Eighty of these are needed a year: each carries one side of a pipe robot's folding joint and one bearing of the wheel shaft inside it. Measured outward (z) from the joint's middle, a 15 × 21 × 4 bearing, inner ring 17 mm outside, sits at 17.5 to 21.5, a 5 × 10 × 4 shaft bearing ends flush at 26.5 with the wheel's floor starting at 27 and its hollow inside curving back 31 mm from the joint's middle, and a spring arbor with an eight-sided end, 10.14 mm across flats, reaches 21.8 and brings 2.1 N m in any of eight positions; on the joint's other side the shaft's gear hub, 9 mm across, turns in the arbor's place, up to z = 21.5. The fixed housing has 13.5 mm radius and ends at 20.65; the next link's bracket seats behind on a 16.5 mm radius with M2.5 screws at z = 15, 28° to each side; the joint must stop 90° one way and 82° the other on the fixed frame's flats, 11.5 mm from the axle and tilted by 4°, whose screw recesses reach z = 16.6.

Bearing boss, shaft-bearing seat and arbor socket must share one axis, so the piece is turned, then milled. It is 7075-T6 because the boss is thin: an octagonal socket, 10.2 mm across flats, leaves about 2.1 mm of wall at its corners under the 15 mm journal. The octagon gives the arbor its eight positions without a loose key.

A 16.6 mm shoulder touches only the bearing's inner ring. The shaft bearing is pressed into its seat with 0.006 mm of interference.

A skirt 2.7 mm thick reaches back over the housing with 0.3 mm of clearance, and takes the next bracket's M2.5 threads right through. From z = 17 outward, clear of the frame's screw recesses, it widens into two toes. Their flat faces lean by 4°, so that they land flat on the frame at both stops instead of on an edge.

The model, in CadQuery:

```python
"""End bracket."""

import cadquery as cq
from math import acos, cos, degrees, pi, sin

TILT = 4                         # of the frame's flats
FOLD_DOWN = 90
RING_RELIEF = 8.6                # clears the shaft bearing's inner ring
SLIP = 0.01
TIGHT = 0.006                    # interference on a ball bearing: k5 on a shaft, N7 in a seat
LEAD_IN = 0.3
WHEEL_BEARING = (5, 10, 4, 6.6)
PITCH_BEARING = (15, 21, 4, 17)
BOSS_X, SHOULDER_X, DISC_X, DISC_END = 17.5, 21.5, 22, 26.5
BOSS_FLOOR, SHOULDER_D = 21.8, 16.6
SKIRT_IN, SKIRT_R, SKIRT_X, DISC_CHAMFER = 13.8, 16.5, 12, 2.5
TOE_X, TOE_ANGLE, STOP_PLAY = 17, 48.5, 0.02                 # outside the frame's screw recesses, a flat toe at each end of a skirt lands on the frame
ANCHORS, ANCHOR_FLATS, ANCHOR_CORNER = 8, 10.2, 1.3
SEAT_X = DISC_END - WHEEL_BEARING[2]
BASE_HALF = 11.5
STOP_LEAN = 90 - FOLD_DOWN + TILT                                        # of the toes' faces
SKIRT_ANGLE = STOP_LEAN + degrees(acos((BASE_HALF + STOP_PLAY) / SKIRT_IN))
SKIRT_SCREW_X = 15
SKIRT_SCREW_ANGLE = 28
BOSS_R = (PITCH_BEARING[0] - SLIP) / 2


def octagon(flats, corner, z, height):
    radius = flats / 2 / cos(pi / ANCHORS)
    angles = [(2 * i + 1) * pi / ANCHORS for i in range(ANCHORS)]
    return (
        cq.Workplane("XY", origin=(0, 0, z))
        .polyline([(radius * cos(a), radius * sin(a)) for a in angles])
        .close()
        .extrude(height)
        .edges("|Z")
        .fillet(corner)
    )


def skirt_arc(start, angle):
    """The skirt from z = start up to the disc, so many degrees to each side."""
    return (
        cq.Workplane("XZ")
        .polyline([(SKIRT_IN, start), (SKIRT_R, start), (SKIRT_R, DISC_X), (SKIRT_IN, DISC_X)])
        .close()
        .revolve(2 * angle, (0, 0, 0), (0, 1, 0))
        .rotate((0, 0, 0), (0, 0, 1), 90 - angle)
    )


seat = (WHEEL_BEARING[1] - TIGHT) / 2

bracket = skirt_arc(TOE_X, TOE_ANGLE)
for side in (1, -1):                                                    # the toes' faces, which lie flat on the frame at the stops
    bracket = bracket.cut(
        cq.Workplane("XY")
        .box(SKIRT_R, SKIRT_R, DISC_X - TOE_X, centered=False)
        .translate((-SKIRT_R if side > 0 else 0, BASE_HALF + STOP_PLAY - SKIRT_R, TOE_X))
        .rotate((0, 0, 0), (0, 0, 1), side * STOP_LEAN)
    )
bracket = bracket.union(skirt_arc(SKIRT_X, SKIRT_ANGLE))

disc = (
    cq.Workplane("XZ")
    .polyline([
        (RING_RELIEF / 2, BOSS_X), (BOSS_R - LEAD_IN, BOSS_X), (BOSS_R, BOSS_X + LEAD_IN), (BOSS_R, SHOULDER_X), (SHOULDER_D / 2, SHOULDER_X),
        (SHOULDER_D / 2, DISC_X), (SKIRT_R, DISC_X), (SKIRT_R, DISC_END - DISC_CHAMFER), (SKIRT_R - DISC_CHAMFER, DISC_END),
        (seat + LEAD_IN, DISC_END), (seat, DISC_END - LEAD_IN), (seat, SEAT_X), (RING_RELIEF / 2, SEAT_X),
    ])
    .close()
    .revolve(360, (0, 0, 0), (0, 1, 0))
)
bracket = bracket.union(disc)

bracket = (
    bracket.cut(octagon(ANCHOR_FLATS, ANCHOR_CORNER, BOSS_X, BOSS_FLOOR - BOSS_X))
    .edges(cq.selectors.BoxSelector((-6, -6, BOSS_X - 0.1), (6, 6, BOSS_X + 0.1), boundingbox=True))
    .chamfer(LEAD_IN)
)

screw_hole = cq.Workplane("XZ", origin=(0, SKIRT_R, SKIRT_SCREW_X)).circle(2.5 / 2).extrude(3.8)
for s in (1, -1):
    bracket = bracket.cut(screw_hole.rotate((0, 0, 0), (0, 0, 1), s * SKIRT_SCREW_ANGLE))

result = bracket
```
